Turning this piece by hand makes a sprayer's foam wetter or drier. It meters air through a small seat in the mixer. All distances are from the mixer's flat side.

- Seat: the edge of a 2 mm hole, 20.9 mm in. Air arrives behind it; solution fills the 11.8 mm chamber in front.
- Brass gland: an 8 mm bore from 9 mm in to 2 mm out, then an M6 thread to 9 mm out. The bore's floor is the outer stop.
- Outside, a 3 mm jam nut and a knob with a 13.8 mm deep M6 bore go on, starting 10 mm out when shut.
- Shut must mean plain liquid. Three turns must open at least 1.6 mm², and the first turn no more than 1 mm².
- The thread must stay dry, and the setting must not creep.
- 8 bar, mild cleaners.
- Quantity: 1,500 yearly.

The seat's 2 mm hole and three turns of M6, 3 mm of travel, fix the point. I taper it 1 in 4 on diameter, from 1 mm at the tip to 4 mm. One turn then leaves a 1.75 mm section in the seat and opens 0.7 mm²; three turns leave 1.25 mm and open 1.9 mm².

Behind the point a 7.9 mm piston runs in the gland's bore. Its groove takes a 5.5 x 1.5 O-ring, which keeps solution off the thread and adds the drag that holds the setting. Shut, the piston ends 3 mm short of the bore's floor, so the floor stops it after three turns. It is too big to follow the thread out.

The M6 thread runs to 22 mm out, enough for the gland, the nut and 9 mm of the knob. The needle is free-cutting stainless 303, turned from bar, with the slender point at the free end and cut first, while the bar behind it is still full and stiff.

CAD program (CadQuery, mm):

```python
"""Air needle, shut. z = 0 is the mixer's flat side and z points out of the mixer; the piston keeps the thread dry and is too big to be screwed out through it."""

from math import radians, tan
import cadquery as cq

M6_D = 6
M6_PITCH = 1
G14_CORE = 11.8
BREAK = 0.5  # half the chamfer on the thread's end
JIG_POINT = tan(radians(31)) / 2
GROOVE = 2
NEEDLE_DRILLED = 18
NEEDLE_SEAT = 2
GLAND_FLOOR = 2
NEEDLE_TIP = 1
NEEDLE_D = 4
NEEDLE_TAPER = 4
PISTON_L = 6
NEEDLE_END = 22
NEEDLE_TURNS = 3
PISTON_Z = GLAND_FLOOR - NEEDLE_TURNS * M6_PITCH - PISTON_L
TIP_Z = -NEEDLE_DRILLED - JIG_POINT * (G14_CORE - NEEDLE_SEAT) - NEEDLE_TAPER * (NEEDLE_SEAT - NEEDLE_TIP)
TAPER_Z = TIP_Z + NEEDLE_TAPER * (NEEDLE_D - NEEDLE_TIP)
STEM_D = 7.9
STEM_RING = 5.5

ring = PISTON_Z + (PISTON_L - GROOVE) / 2
piston_top = PISTON_Z + PISTON_L
thread_z = piston_top + GROOVE

needle = (
    cq.Workplane("XZ")
    .polyline([
        (0, TIP_Z),
        (NEEDLE_TIP / 2, TIP_Z),
        (NEEDLE_D / 2, TAPER_Z),
        (NEEDLE_D / 2, PISTON_Z),
        (STEM_D / 2, PISTON_Z),
        (STEM_D / 2, ring),
        (STEM_RING / 2, ring),
        (STEM_RING / 2, ring + GROOVE),
        (STEM_D / 2, ring + GROOVE),
        (STEM_D / 2, piston_top),
        (NEEDLE_D / 2, piston_top),
        (NEEDLE_D / 2, thread_z),
        (M6_D / 2, thread_z),
        (M6_D / 2, NEEDLE_END),
        (0, NEEDLE_END),
    ])
    .close()
    .revolve(360, (0, 0), (0, 1))
    .faces(">Z").edges().chamfer(2 * BREAK)
)

result = needle
```
